We need 100,000 a year of a reduction gear for a walking toy, which takes the drive from one pinion and hands it to the next wheel, 2.8:1 at each mesh. It turns on a fixed 2 mm steel axle, between bosses 4.3 mm across that end at -1.3 and +6.4 mm from the gearbox's middle. The driving pinion has 10 teeth of module 0.5, shifted by 0.3, and lies 9.65 mm away, from -3.05 to +1.1 mm. The driven wheel has 28 teeth without shift, also 9.65 mm away, from 4.4 to 6.3 mm. In one piece with it are a pinion 6.2 mm across, from 1.1 to 4.4 mm, and a hub 3.9 mm across, from -1.2 to 1.1 mm. A 4 mm steel axle passes 9.94 mm from this gear's own axis; beyond 4.6 mm to either side of the middle it is wrapped in a boss 6.8 mm across. The torque is at most 9 mN m, at about 700 rpm, greased.

The ratio asks for 28 teeth on the wheel and 10 on the pinion, in one piece of moulded acetal.

What decides the layout is the 4 mm axle close by. The wheel is 15 mm across its tips, so it passes the bare steel by 0.44 mm, but it would run into the boss round it. It therefore stays near the middle, from -1.2 to +0.8 mm, inside the width of the driving pinion. There it also passes the driven gear's hub by 0.2 mm, and ends 0.3 mm short of that gear's pinion.

The driven wheel is out at 4.4 to 6.3 mm, so the small pinion simply runs on to the end, 5.5 mm long. It is shifted by 0.3 to suit the centres. At 9 mN m its teeth carry 9/2.5 = 3.6 N on a 1.9 mm face; with a form factor of 0.25 that is 15 N/mm2, against about 60 for acetal.

The bore is 2.1 mm through the whole 7.5 mm, with lead-ins and 0.2 mm of end play. Three gate dimples sit in the wheel's back, outside the boss that it rubs on.

The model, in FreeCAD:

```python
"""Second gear."""

import math
import FreeCAD as App
import Part
from FreeCAD import Vector

SHAFT_HOLE = 2.1
LEAD_IN = 0.3
Z = Vector(0, 0, 1)
MODULE, SHIFT, BACKLASH = 0.5, 0.3, 0.08
PINION_TEETH = 10
WHEEL_TEETH = 28
SECOND_WHEEL = (-1.2, 0.8)
GATE_DIMPLE = (1.3, 0.3)
GATE_RING = 4.7
GEAR_X = 6.3


def turned(profile):
    """A profile (r, height) turned about an axis."""
    points = [Vector(r, 0, h) for r, h in profile]
    return Part.Face(Part.makePolygon(points + points[:1])).revolve(Vector(0, 0, 0), Z, 360)


def bore(low, high, d, mouth=LEAD_IN):
    """A through hole with a lead-in at both ends."""
    r = d / 2
    return turned([(0, low - 0.2), (r + mouth + 0.2, low - 0.2), (r, low + mouth),
                   (r, high - mouth), (r + mouth + 0.2, high + 0.2), (0, high + 0.2)])


def toward(at, reach, degrees):
    return at[0] + reach * math.cos(math.radians(degrees)), at[1] + reach * math.sin(math.radians(degrees))


def gate_dimples(radius, face):
    """Three dimples in a bottom face; they widen toward the face."""
    d, deep = GATE_DIMPLE
    length = deep + 0.1
    wide = d / 2 + length * math.tan(math.radians(10))
    return [Part.makeCone(d / 2, wide, length, Vector(*toward((0, 0), radius, 120 * k), face + deep), -Z)
            for k in range(3)]


def teeth(count, shift, a, b):
    """Involute teeth of 20 degrees from height a to b."""
    pitch, slope = MODULE * count / 2, math.radians(20)
    base = pitch * math.cos(slope)
    tip = pitch + MODULE * (1 + shift - (count < 12) * 0.1)
    root = pitch - MODULE * (1.25 - shift)

    def involute(r):
        t = math.acos(min(base / r, 1))
        return math.tan(t) - t

    def half(r):
        thickness = MODULE * (math.pi / 2 + 2 * shift * math.tan(slope)) - BACKLASH
        return thickness / 2 / pitch + involute(pitch) - involute(r)

    def at(r, s, k):
        t = k * math.tau / count + s * half(r)
        return Vector(r * math.cos(t), r * math.sin(t), a)

    flank = [base, (base + tip) / 2, tip]
    edges = []
    for k in range(count):
        edges += [
            Part.makeLine(at(root, -1, k), at(base, -1, k)),
            Part.Arc(*[at(r, -1, k) for r in flank]).toShape(),
            Part.makeLine(at(tip, -1, k), at(tip, 1, k)),
            Part.Arc(*[at(r, 1, k) for r in flank[::-1]]).toShape(),
            Part.makeLine(at(base, 1, k), at(root, 1, k)),
            Part.makeLine(at(root, 1, k), at(root, -1, k + 1)),
        ]
    return Part.Face(Part.Wire(edges)).extrude(Vector(0, 0, b - a))


wheel = teeth(WHEEL_TEETH, 0, *SECOND_WHEEL)
pinion = teeth(PINION_TEETH, SHIFT, SECOND_WHEEL[1], GEAR_X)
part = wheel.fuse(pinion).removeSplitter()
part = part.cut([bore(SECOND_WHEEL[0], GEAR_X, SHAFT_HOLE), *gate_dimples(GATE_RING, SECOND_WHEEL[0])])

result = part
Part.show(result)
```
